Two main girders run the length of a 10 t cart under its deck. At two places they need a tie between them that also holds up the deck. Measure from the cart's middle line and from the top of the girders' bottom flanges.

- Girder webs: 10 mm plate, inner faces at ±495.
- Deck underside: 285 up.
- Top flanges: 150 wide, centred at ±500, underside 270 up. They are not located precisely sideways.
- Keep ways for cables, some of them spare, at ±390, at heights of 55 and 165. Their grommets need 60 mm holes in 10 mm plate.
- Load: about 5 kN of deck load spread along it; heavy pieces stand on bearers over the girders.
- It is welded into a painted frame, where every kilogram counts against a mass limit.
- 80 a year.

At 5 kN the load is light, so fit and mass settle the shape. A single 10 mm plate of S355 suits the grommets and is cut by laser with all its openings in one go.

It is 990 mm wide, to fill the space between the webs, and 285 mm high, to stand on the bottom flanges and touch the deck. The upper corners are notched for the top flanges with 2.5 mm to spare at each flange's edge, since those edges may lie a little off.

Four 60 mm holes are ready for grommets. A slot of 520 x 130 mm in the middle removes 5 kg. It leaves 70 mm of plate below, 85 mm above and 102 mm to the nearest cable hole. With the load spread, the bending moment is only 5 kN x 0.99 m / 8 = 0.6 kN m, about 5 MPa over the slotted section.

CAD program (FreeCAD, mm):

```python
"""Bulkhead, drawn flat: x runs across the cart from its middle line, y is the height above the floor.

The top of the girders' bottom flanges lies at y = 355 (WEB_FOOT).
"""

import FreeCAD as App
import Part
from FreeCAD import Vector

DECK_Z = 650
PLATE = 10  # deck, girder webs and cross members
UNDER = DECK_Z - PLATE
GIRDER_Y, GIRDER_Z, FLANGE_W, FLANGE_T = 500, 340, 150, 15
WEB_FOOT = GIRDER_Z + FLANGE_T
FLANGE_ROOM = 2.5  # each side of a top flange in the notches of the cross members, which its edges don't locate
WINDOW = (520, 130, 490)  # length, height and level of the window in cross members
GROMMET_HOLE = 60
WAY_Y = 390
POWER_Z = 410
SIGNAL_Z = 520

# plate between the girder webs, notched for the girders' top flanges
side = GIRDER_Y - PLATE / 2
notch = GIRDER_Y - FLANGE_W / 2 - FLANGE_ROOM
outline = Part.makePolygon([
    Vector(-side, WEB_FOOT, 0),
    Vector(side, WEB_FOOT, 0),
    Vector(side, UNDER - FLANGE_T, 0),
    Vector(notch, UNDER - FLANGE_T, 0),
    Vector(notch, UNDER, 0),
    Vector(-notch, UNDER, 0),
    Vector(-notch, UNDER - FLANGE_T, 0),
    Vector(-side, UNDER - FLANGE_T, 0),
    Vector(-side, WEB_FOOT, 0),
])
bulkhead = Part.Face(outline).extrude(Vector(0, 0, PLATE))

# window with round ends
length, height, level = WINDOW
r = height / 2
x = length / 2 - r
window = Part.Wire([
    Part.LineSegment(Vector(-x, level - r, 0), Vector(x, level - r, 0)).toShape(),
    Part.Arc(Vector(x, level - r, 0), Vector(x + r, level, 0), Vector(x, level + r, 0)).toShape(),
    Part.LineSegment(Vector(x, level + r, 0), Vector(-x, level + r, 0)).toShape(),
    Part.Arc(Vector(-x, level + r, 0), Vector(-x - r, level, 0), Vector(-x, level - r, 0)).toShape(),
])
bulkhead = bulkhead.cut(Part.Face(window).extrude(Vector(0, 0, PLATE)))

# grommet holes
for y in (-WAY_Y, WAY_Y):
    for z in (POWER_Z, SIGNAL_Z):
        bulkhead = bulkhead.cut(Part.makeCylinder(GROMMET_HOLE / 2, PLATE, Vector(y, z, 0)))

result = bulkhead
Part.show(result)
```
